Housing for a magnetic switch that lies in a cylinder's T-slot; 5,000 a year. Lengths are from its nose, heights from its underside.

- Slot: inside 6.8 mm wide; 45 degree lips from 3.1 to 3.7 mm above the floor close it to 5.6 mm; the cylinder's face is 4.8 mm above the floor. Nothing may stand out.
- It slides in from the slot's end, is clamped anywhere by a small key from outside, and can be moved again.
- Board 18 x 4.2 x 0.8 mm with parts up to 3.6 mm wide and 2 mm high, and a lamp 10.7 mm from its front end that must be seen from outside.
- A 2.6 mm cable leaves at the rear. A ferrule on it, 3.2 mm across and 3 mm long, must take any pull.
- All of it is sealed in resin, poured from one side.
- It must not disturb a magnetic field.

PA6 leaves the magnet's field alone and moulds all the small features at once. The housing is 32 mm long, 6.5 mm wide at its foot and 4.5 mm high, open underneath for the board and the resin.

For clamping I use the slot's own lips. The sides turn in at 45 degrees from 3 mm up, to 5.3 mm width. An M2 set screw near the nose pushes on the slot's floor; after 0.3 mm of lift the slopes bear on the lips, and the top is flush with the cylinder. The screw runs in a 3 mm brass insert fitted from below, so its force pulls the insert against a shoulder and not out.

The pocket is 4.4 mm wide for the board and 3.8 mm above it, which leaves ledges for the board to rest on. The widest part measures 3.6 mm: a room of 3.5 mm would be 0.1 mm too narrow and keep the board off its ledges, while 3.8 mm leaves the part 0.1 mm free on each side. The ledges still carry 0.2 mm of the board on each side, and the walls beside the parts keep over 0.7 mm. A 1.7 mm hole at 16.2 mm takes a light pipe over the lamp. The rear wall is 1.8 mm thick with a 2.7 mm hole, too small for the ferrule. A slide in the mould forms that hole; sides and ends have draft.

The part in OpenSCAD (millimetres):

```openscad
// Sensor housing.

$fn = 96;
eps = 0.01;

EDGE = 0.3;
LEAD = 0.2;
LIP_RAMP = 20;
SENSOR_L = 32;
SENSOR_W = 6.4;
SENSOR_H = 4.5;
SENSOR_TOP_W = 5.3;
SENSOR_SHOULDER = 3;
SENSOR_SCREW_HOLE = 2.2;
SENSOR_SCREW_AT = 2.7;
INSERT_D = 3;  // set from below, so that the screw draws it against its shoulder
INSERT_L = 3;
POCKET_AT = 5.4;
POCKET_L = 24.8;
POCKET_W = 4.4;
PARTS_W = 3.8;
PARTS_TOP = 3.8;
BOARD_T = 0.8;
BOARD_Z = 0.4;
BOARD_AT = POCKET_AT + 0.1;
LED_AT = 10.7;
PIPE_HOLE = 1.7;
CABLE_HOLE = 2.7;
CABLE_MOUTH = 3.2;
CABLE_Z = 2.1;

module pocket_outline(width) {
    translate([POCKET_AT + POCKET_L / 2, 0])
        offset(r = EDGE)
            square([POCKET_L - 2 * EDGE, width - 2 * EDGE], center = true);
}

// A corner post of the parts' room, its top edge rounded by LEAD.
module pocket_corner() {
    rotate_extrude()
        polygon([
            [0, -eps],
            [EDGE, -eps],
            for (a = [0 : 7.5 : 90])
                [EDGE - LEAD + LEAD * cos(a), PARTS_TOP - LEAD + LEAD * sin(a)],
            [0, PARTS_TOP]
        ]);
}

// Room for the board, and above its ledges for the parts on it.
module sensor_pocket() {
    hull()
        for (x = [POCKET_AT + EDGE, POCKET_AT + POCKET_L - EDGE], s = [-1, 1])
            translate([x, s * (PARTS_W / 2 - EDGE), 0])
                pocket_corner();
    translate([0, 0, -eps])
        linear_extrude(BOARD_Z + BOARD_T + eps)
            pocket_outline(POCKET_W);
}

module cable_hole() {
    lip = (CABLE_MOUTH - CABLE_HOLE) / 2 / tan(LIP_RAMP);
    translate([SENSOR_L, 0, CABLE_Z])
        rotate([0, -90, 0]) {
            cylinder(h = SENSOR_L - POCKET_AT - POCKET_L + eps, d = CABLE_HOLE);
            cylinder(h = lip, d1 = CABLE_MOUTH, d2 = CABLE_HOLE);
        }
}

neck = SENSOR_SHOULDER + (SENSOR_W - SENSOR_TOP_W) / 2;
side = [
    [SENSOR_W / 2 + 0.05, 0],
    [SENSOR_W / 2, SENSOR_SHOULDER],
    [SENSOR_TOP_W / 2, neck],
    [SENSOR_TOP_W / 2 - 0.05, SENSOR_H]
];
end_draft = SENSOR_H / tan(88);

module body() {
    intersection() {
        rotate([90, 0, 90])
            linear_extrude(SENSOR_L)
                polygon([
                    each side,
                    for (i = [len(side) - 1 : -1 : 0]) [-side[i][0], side[i][1]]
                ]);
        rotate([90, 0, 0])
            linear_extrude(2 * SENSOR_W, center = true)
                polygon([
                    [0, 0],
                    [SENSOR_L, 0],
                    [SENSOR_L - end_draft, SENSOR_H],
                    [end_draft, SENSOR_H]
                ]);
    }
}

difference() {
    body();
    sensor_pocket();
    translate([SENSOR_SCREW_AT, 0, -eps]) {
        cylinder(h = SENSOR_H + 2 * eps, d = SENSOR_SCREW_HOLE);
        cylinder(h = INSERT_L + eps, d = INSERT_D);
    }
    translate([BOARD_AT + LED_AT, 0, -eps])
        cylinder(h = SENSOR_H + 2 * eps, d = PIPE_HOLE);
    cable_hole();
}
```
